A spare loop of soft sleeved lead, about 2 mm across, must not dangle from the underside of a turning plate. Please design a hook that keeps it up.

The plate is 6 mm thick and may be drilled through at the hook's place, which is our datum, with heights taken from the underside. Nothing may stand above the plate's top face. A plastic lead clip hangs beside it: its near face is 12 mm from the datum, toward the plate's centre, and it spans 20 to 35 mm below the plate. The loop should lie between hook and clip and not slip out by itself, yet go in by hand. The plate turns at 360°/s at most. Allow for an accidental 5 N tug in any direction. Indoor use; 60 a year.

One piece of wire with a single bend does this. I use stainless spring steel 301, 1.5 mm thick, glued with retaining compound into a drilled 1.55 mm hole, over the plate's full 6 mm and flush with its top.

The stem drops 22 mm, and the toe then runs 11 mm toward the clip. It ends 1 mm from the clip's face, so a 2 mm lead stays in, but its soft sleeve can be squeezed past by hand. The loop gets a space about 11 mm wide and 21 mm high.

The worst tug is at the toe's end, in the hook's own plane and square to the line from there to the plate. It bends the stem with 5 N × 24.6 mm, about 370 MPa at the plate, which spring-hard wire takes without setting. A tug across the hook's plane also twists the stem in its hole with 5 N × 11 mm, which puts about 2.6 MPa on the glue; a straight pull down puts only 0.2 MPa on it. Retaining compound bears both. The bend has a 3 mm centreline radius, twice the wire's thickness.

The model, in build123d:

```python
"""Lead hook."""

from build123d import *

CUT = Mode.SUBTRACT
TURN_PLATE_T = 6
HOOK_D, HOOK_BEND, HOOK_PATH = 1.5, 3, [(0, 0, TURN_PLATE_T), (0, 0, -22), (11, 0, -22)]


def bent_rod(d, radius, *points, wall=None):
    with BuildLine() as path:
        FilletPolyline(*points, radius=radius)
    with BuildSketch(Plane(points[0], z_dir=Vector(points[1]) - Vector(points[0]))) as section:
        Circle(d / 2)
        if wall:
            Circle(d / 2 - wall, mode=CUT)
    sweep(section.sketch, path.wire())


with BuildPart() as hook:
    bent_rod(HOOK_D, HOOK_BEND, *HOOK_PATH)

result = hook.part
```
